Fitters draw a robot's power electronics out through its rear door on this part.

- Datum: shelf top (z = 0), centre line (y = 0), battery's rear plane (x = 0, forward positive).
- Shelf: ends at x = 152. Four guide posts, 10 mm across, stand at x = 84 and 142, y = ±67.8; their 17 mm heads start 3.3 mm up.
- Power board: M3 at x = 33.4 and 173.4, y = ±55; it needs air from below through the shelf's four slots, each 100 mm along x and 14 mm wide, centred on x = 84.4, y = ±12 and ±36.
- Two motor drivers, 0.21 kg each: M4 at x = 189.4 and 283.4, y = ±30.
- Fixed angles: faces at x = 3, M4 at y = ±72, z = 20.
- Battery lugs: M4 at y = ±30, z = 20, from behind. Its leads pass between them.
- Doorway: 158 mm wide.
- 1,000 a year, dry.

The guides' heads leave 3.3 mm, so the tray is 3 mm S235, laser cut and bent up once at the rear. At 125 mm wide it has 0.3 mm to each guide post, and its edges run 3.2 mm under the heads. These also hold it down, because the drivers sit beyond the shelf's end. Their 4 N, about 84 mm out, stresses the sheet to only 2 MPa.

The rear flange does three jobs. Its ears, 156 mm across, pass the doorway and meet the fixed angles. Two tapped M4 holes take the battery's lugs, and a notch 38 mm wide lets the leads through. The ears start 13 mm up; below them the flange is as narrow as the tray.

Board and drivers screw into tapped holes, so nothing has to be held from below. Four slots of 100 x 14 mm match the shelf's for air. The front corners are rounded to 15 mm. It is zinc plated.

The model, in OpenSCAD:

```openscad
// Drawer. It lies on the rear shelf, at z = 0. Here x counts from the robot's middle, so the battery's rear plane is x = -234.4. Its flange takes the battery's lugs, and is fixed to two angles by its ears.

$fn = 96;
eps = 0.1;

WALL = 3;
CLEAR_4 = 4.5;  // ISO 273 medium
BASE_L = 516;
DOCK_X = 0.6 - BASE_L / 2;
ANGLE_Y = 72;
ANGLE_LEG = 27;
ANGLE_HOLE = 20;
STANDOFF_L = 20;
BRACKET_T = 3;
BATTERY_REAR = DOCK_X + WALL + STANDOFF_L;
LUG_Y = 30;
POWER_AT = [-131, 0];
POWER_SIZE = [150, 120];
// power board and servo drivers slide out through the doorway on a drawer
DRAWER_W = 125;
DRAWER_FRONT = 58;
DRAWER_EARS = 156;
DRAWER_NOTCH = [38, 13];
GUIDE_D = 10;
GUIDE_PLAY = 0.3;
GUIDES = [for (x = [-92, -150], s = [1, -1]) [x, s * (DRAWER_W / 2 + GUIDE_PLAY + GUIDE_D / 2)]];
BOARD_MARGIN = 5;  // from a board's edges to its screws
DRIVER_X = 2;
DRIVER_Y = 30;
DRIVER_HOLES = 94;

notch = DRAWER_NOTCH[0];
sill = DRAWER_NOTCH[1];
inner = BATTERY_REAR + BRACKET_T;
FRONT_R = 15;
FLANGE_R = 3;

// Four points of a hole pattern.
function grid(dx, dy, at = [0, 0]) =
    [for (i = [1, -1], j = [1, -1]) [at[0] + i * dx / 2, at[1] + j * dy / 2]];

function board_holes(size, at = [0, 0]) =
    grid(size[0] - 2 * BOARD_MARGIN, size[1] - 2 * BOARD_MARGIN, at);

function driver_screws() = grid(DRIVER_HOLES, 2 * DRIVER_Y, [DRIVER_X, 0]);

function arc(c, r, from, to, n = 24) =
    [for (i = [0:n]) let (a = from + (to - from) * i / n) c + r * [cos(a), sin(a)]];

// Round holes; a whole diameter up to 6 is a tapped hole.
module holes(d, points) {
    for (p = points) translate(p) circle(d = d);
}

// Under the power board.
module air_slots() {
    for (y = [-36:24:36])
        translate([GUIDES[2][0], y])
            hull()
                for (s = [1, -1]) translate([s * (100 - 14) / 2, 0]) circle(d = 14);
}

// Floor and upright in the XZ plane, with a bend of even thickness.
module section() {
    bend = [inner + BRACKET_T, 2 * BRACKET_T];
    polygon(concat(
        [[DRAWER_FRONT + 1, 0], [DRAWER_FRONT + 1, BRACKET_T]],
        arc(bend, BRACKET_T, 270, 180),
        [[inner, sill], [BATTERY_REAR, sill]],
        arc(bend, 2 * BRACKET_T, 180, 270)
    ));
}

// Outline from above, with round front corners.
module plan() {
    hull() {
        translate([BATTERY_REAR - 1, -DRAWER_W / 2]) square([10, DRAWER_W]);
        for (s = [1, -1])
            translate([DRAWER_FRONT - FRONT_R, s * (DRAWER_W / 2 - FRONT_R)]) circle(FRONT_R);
    }
}

module flange() {
    difference() {
        union() {
            // two ears, with a gap for the pack's leads
            for (s = [1, -1])
                hull() {
                    translate([s * (notch / 2 + FLANGE_R), sill + FLANGE_R])
                        square(2 * FLANGE_R, center = true);
                    translate([s * (notch / 2 + FLANGE_R), ANGLE_LEG - FLANGE_R]) circle(FLANGE_R);
                    for (z = [sill + FLANGE_R, ANGLE_LEG - FLANGE_R])
                        translate([s * (DRAWER_EARS / 2 - FLANGE_R), z]) circle(FLANGE_R);
                }
            // root in the upright
            translate([-DRAWER_W / 2, sill - 1]) square([DRAWER_W, 1]);
        }
        holes(4, [for (s = [1, -1]) [s * LUG_Y, ANGLE_HOLE]]);
        holes(CLEAR_4, [for (s = [1, -1]) [s * ANGLE_Y, ANGLE_HOLE]]);
    }
}

module drawer() {
    difference() {
        union() {
            intersection() {
                rotate([90, 0, 0])
                    linear_extrude(DRAWER_W + 2, center = true) section();
                translate([0, 0, -1]) linear_extrude(ANGLE_LEG) plan();
            }
            translate([BATTERY_REAR, 0, 0])
                rotate([90, 0, 90])
                    linear_extrude(BRACKET_T) flange();
        }
        translate([0, 0, -eps])
            linear_extrude(BRACKET_T + 2 * eps) {
                holes(3, board_holes(POWER_SIZE, POWER_AT));
                holes(4, driver_screws());
                air_slots();
            }
    }
}

drawer();
```
